- Fixed journal for the far side of a robot's wrist, which swings in a fork.
- Datum: the middle of the fork; y runs outward along the wrist's axis.
- Fork cheek: from y 40 to 48, bored 50 H7, four M4 threads on a 61 mm circle.
- The wrist holds a ball bearing, 45 × 58 × 7, from y 31 to 38. Its outer ring is pressed in, so the inner one must slide.
- Two plugs of 11 mm, 15 mm apart, and their leads pass along the axis to the wrist's motor.
- Leads cross outside at y 68.
- Swings ±120° at 220°/s. Radial load up to 1.3 kN, from a twist of 98 N m on the fork.
- 300 a year; fitted after the wrist is in the fork.

Because the wrist is already in the fork, the journal has to come in from outside. So it is a stepped sleeve: the smallest step goes first, and a flange stops it on the cheek.

The journal is 44.98 mm, so the inner ring slides on it. It runs to y 38.5, half a millimetre past the bearing, so the shoulder never loads the ring sideways. The pilot behind it is 49.97 mm for the 50 H7 bore.

A 34 mm bore lets both plugs through, which together span 26 mm, and still leaves 5.5 mm of wall under the bearing. That is ample for 1.3 kN, so aluminium 6061-T6 will do. The outer mouth has a 3 mm chamfer for the leads.

The flange, 72 × 5 mm, ends at y 53, and its M4 heads at 57, well clear of the leads.

Journal, pilot and flange are turned in one chucking, which keeps them in line.

CAD program (build123d, mm):

```python
"""J5 bearing seat: J5 is the wrist's swing. Here z is the brief's y, from the middle of the fork outward."""

import math
from dataclasses import dataclass
from build123d import *

WORLD = Location()
PITCH = {3: 0.5, 4: 0.7, 5: 0.8, 6: 1, 8: 1.25, 10: 1.5, 12: 1.75}
TAP_DRILL = {3: 2.5, 4: 3.3, 5: 4.2, 6: 5, 8: 6.8, 10: 8.5, 12: 10.2}
CLEAR = {3: 3.4, 4: 4.5, 5: 5.5, 6: 6.6, 8: 9, 10: 11, 12: 13.5}
DRILL_POINT = 140
ACROSS = {"X": ((1, 0, 0), (0, 1, 0), (0, 0, 1)), "Y": ((0, 1, 0), (1, 0, 0), (0, 0, 1)), "Z": ((0, 0, 1), (1, 0, 0), (0, 1, 0))}


def face(way, level, spot=(0, 0)):
    """A place on the face at that level, with z looking out of it; spot holds the two other coordinates."""
    normal, u, v = map(Vector, ACROSS[way[1]])
    return Location(Plane(normal * level + u * spot[0] + v * spot[1], x_dir=u, z_dir=normal * (1 if way[0] == "+" else -1)))


def polar(radius, angle, centre=(0, 0)):
    return centre[0] + radius * math.cos(math.radians(angle)), centre[1] + radius * math.sin(math.radians(angle))


def ring(pcd, count, start=0, centre=(0, 0)):
    return [polar(pcd / 2, start + 360 * k / count, centre) for k in range(count)]


def spun(profile):
    """A solid of revolution about z from (diameter, z) corners."""
    return Solid.revolve(Face(Wire.make_polygon([(d / 2, 0, z) for d, z in profile])), 360, Axis.Z)


@dataclass
class Feature:
    way: str  # the side that it is cut from
    level: float
    spots: list

    frame = WORLD

    def on(self, frame):
        self.frame = frame
        return self

    def places(self, lift=0):
        return [self.frame * face(self.way, self.level, spot) * Pos(0, 0, lift) for spot in self.spots]


@dataclass
class Holes(Feature):
    """Drilled, tapped or reamed holes, depth below level; sink is a counterbore (diameter, height) above it."""
    d: float
    depth: float
    kind: str = "drill"
    through: bool = True
    sink: tuple = None
    fine: float = None  # pitch, if it isn't the coarse one

    @property
    def pitch(self):
        return self.fine or PITCH[self.d]

    @property
    def drill(self):
        return {"drill": self.d, "tap": self.d - self.fine if self.fine else TAP_DRILL.get(self.d), "ream": round(self.d - 0.2, 1)}[self.kind]

    @property
    def drill_depth(self):
        return self.depth + (0 if self.through else 2.5 * self.pitch if self.kind == "tap" else 1)

    def cutter(self):
        top = [(0, self.sink[1]), self.sink, (self.sink[0], 0), (self.d, 0)] if self.sink else [(0, 0), (self.d, 0)]
        if self.through:
            return spun([*top, (self.d, -self.depth), (0, -self.depth)])
        tip = self.drill_depth + self.drill / 2 / math.tan(math.radians(DRILL_POINT / 2))
        step = [(self.d, -self.depth), (self.drill, -self.depth)] if self.drill != self.d else []
        return spun([*top, *step, (self.drill, -self.drill_depth), (0, -tip)])


def machine(*features):
    for feature in features:
        cutter = feature.cutter()
        with Locations(*feature.places()):
            add(cutter, mode=Mode.SUBTRACT)


J5_BEARING = (45, 58, 7)
BEARING_SLIP = 0.02
CHEEK = 48
SEAT_PILOT, SEAT_FLANGE, SEAT_BORE, SEAT_PCD = 50, (72, 5), 34, 61  # J5 bearing seat
WRIST_SIDE = 38


def revolved(profile):
    with BuildSketch(Plane.XZ) as section:
        Polygon(*[(d / 2, z) for d, z in profile], align=None)
    return section.sketch


def turned(section):
    """The half section of a piece from its outside and its bore, both listed from the bottom up."""
    return revolved([*section[0], *section[1][::-1]])


SEAT_TIP = WRIST_SIDE - J5_BEARING[2]
SEAT_SECTION = (
    [(J5_BEARING[0] - 1, SEAT_TIP), (J5_BEARING[0] - BEARING_SLIP, SEAT_TIP + 0.5), (J5_BEARING[0] - BEARING_SLIP, WRIST_SIDE + 0.5), (SEAT_PILOT - 1.03, WRIST_SIDE + 0.5), (SEAT_PILOT - 0.03, WRIST_SIDE + 1), (SEAT_PILOT - 0.03, CHEEK),
     (SEAT_FLANGE[0], CHEEK), (SEAT_FLANGE[0], CHEEK + SEAT_FLANGE[1])],
    [(SEAT_BORE + 2, SEAT_TIP), (SEAT_BORE, SEAT_TIP + 1), (SEAT_BORE, CHEEK + SEAT_FLANGE[1] - 3), (SEAT_BORE + 6, CHEEK + SEAT_FLANGE[1])])
SEAT_HOLES = Holes("+Z", CHEEK + SEAT_FLANGE[1], ring(SEAT_PCD, 4, 45), CLEAR[4], SEAT_FLANGE[1])

with BuildPart() as seat:
    revolve(turned(SEAT_SECTION), Axis.Z)
    machine(SEAT_HOLES)

result = seat.part
```
